Two links of a robot arm meet at toothed rims, and a ring in two halves draws them together. This is the half from which the screws go in. Sizes in mm from the joint's centre.
- Rims: Ø72. Each has a 30° cone that starts 2.3 from the middle plane and runs down to a Ø65.4 neck.
- The links leave a gap 12 wide for the ring.
- Other half: its ends lie 0.5 beyond the parting plane, with M4 threads 10.2 deep, 40.7 to each side of the axis.
- Screws: M4 × 16, heads Ø7 × 4.
- A split plastic sleeve of Ø91 bore is sprung over the closed ring from the side, so no head may stand out.
- Load: 150 N m of bending at peak.
- It is opened for service. 4,000 a year.

The half is a simple arc, so it is turned together with the other half as one ring, groove included, from thick-walled 6061-T6 tube. A 1 mm slitting cut parts the two, then the holes and notches are machined. A forging would need dies and save little, since the outside, sides and ends are drawn to finished size without draft and would be machined all the same.

Its groove has the rims' 30° flanks and a floor 0.4 mm clear of them, so it wedges on the cones alone. The bending pulls on each screw with 150 / (2 × 0.036) × tan 30° = 1.2 kN, well within an M4. The ends stop 0.5 mm short of the parting plane, which leaves 1 mm between the halves for tightening.

The width is 11.4 mm in the 12 mm gap, and the outside is Ø91 to carry the sleeve. The screw seats lie 6.7 mm from the parting plane. There the head's outer corner reaches √(44.2² + 10.7²) = 45.5 mm, just inside the sleeve. Notches 7.4 mm wide open outward to let the heads in, and the holes are 4.5 mm.

The part in FreeCAD (millimetres):

```python
"""Narrow clamp half."""

from math import radians, tan
import FreeCAD as App
import Part
from FreeCAD import Vector

EDGE = 0.3
CLEARANCE = {2: 2.2, 2.5: 2.7, 3: 3.4, 4: 4.5, 6: 6.6}
CLAMP_WIDTH = 11.4
CLAMP_GAP = 1
FLANK = tan(radians(30))
RIM_HALF = 2.3  # from the clamp's middle plane to the edge of either cone
CLAMP_SEAT, CLAMP_NOTCH, CLAMP_THREAD = 6.7, 7.4, 10.2


class Narrow:
    """The clamped face between elbow and forearm."""
    rim, neck = 36, 32.7
    clamp, screw = 45.5, 40.7


def clamp_groove(c):
    bore, floor = c.neck + 0.4, c.rim + 0.4
    half = lambda r: RIM_HALF + (c.rim - r) * FLANK
    return [(bore, half(bore)), (floor, half(floor)), (floor, -half(floor)), (bore, -half(bore))]


c = Narrow
tapped = False

bore, half = clamp_groove(c)[0][0], CLAMP_WIDTH / 2
points = [
    (bore, -half),
    (c.clamp - EDGE, -half), (c.clamp, -half + EDGE),
    (c.clamp, half - EDGE), (c.clamp - EDGE, half),
    (bore, half),
    *clamp_groove(c),
]
profile = Part.makePolygon([Vector(r, 0, z) for r, z in points + points[:1]])
piece = Part.Face(profile).revolve(Vector(0, 0, 0), Vector(0, 0, 1), 180)
gap = Part.makeBox(4 * c.clamp, 1 + CLAMP_GAP / 2, 2 * CLAMP_WIDTH,
                   Vector(-2 * c.clamp, -1, -CLAMP_WIDTH))
piece = piece.cut(gap)

for side in (1, -1):
    x = side * c.screw
    radius = 2 if tapped else CLEARANCE[4] / 2
    depth = CLAMP_GAP / 2 + CLAMP_THREAD if tapped else CLAMP_SEAT
    piece = piece.cut(Part.makeCylinder(radius, depth, Vector(x, 0, 0), Vector(0, 1, 0)))
    if not tapped:
        r = CLAMP_NOTCH / 2
        outer = side * (c.screw + CLAMP_NOTCH)
        a, b = Vector(x, CLAMP_SEAT, r), Vector(x, CLAMP_SEAT, -r)
        arc = Part.Arc(a, Vector(x - side * r, CLAMP_SEAT, 0), b).toShape()
        sides = Part.makePolygon([b, Vector(outer, CLAMP_SEAT, -r), Vector(outer, CLAMP_SEAT, r), a])
        notch = Part.Face(Part.Wire([arc] + sides.Edges))
        piece = piece.cut(notch.extrude(Vector(0, c.clamp, 0)))

result = piece.removeSplitter()
Part.show(result)
```
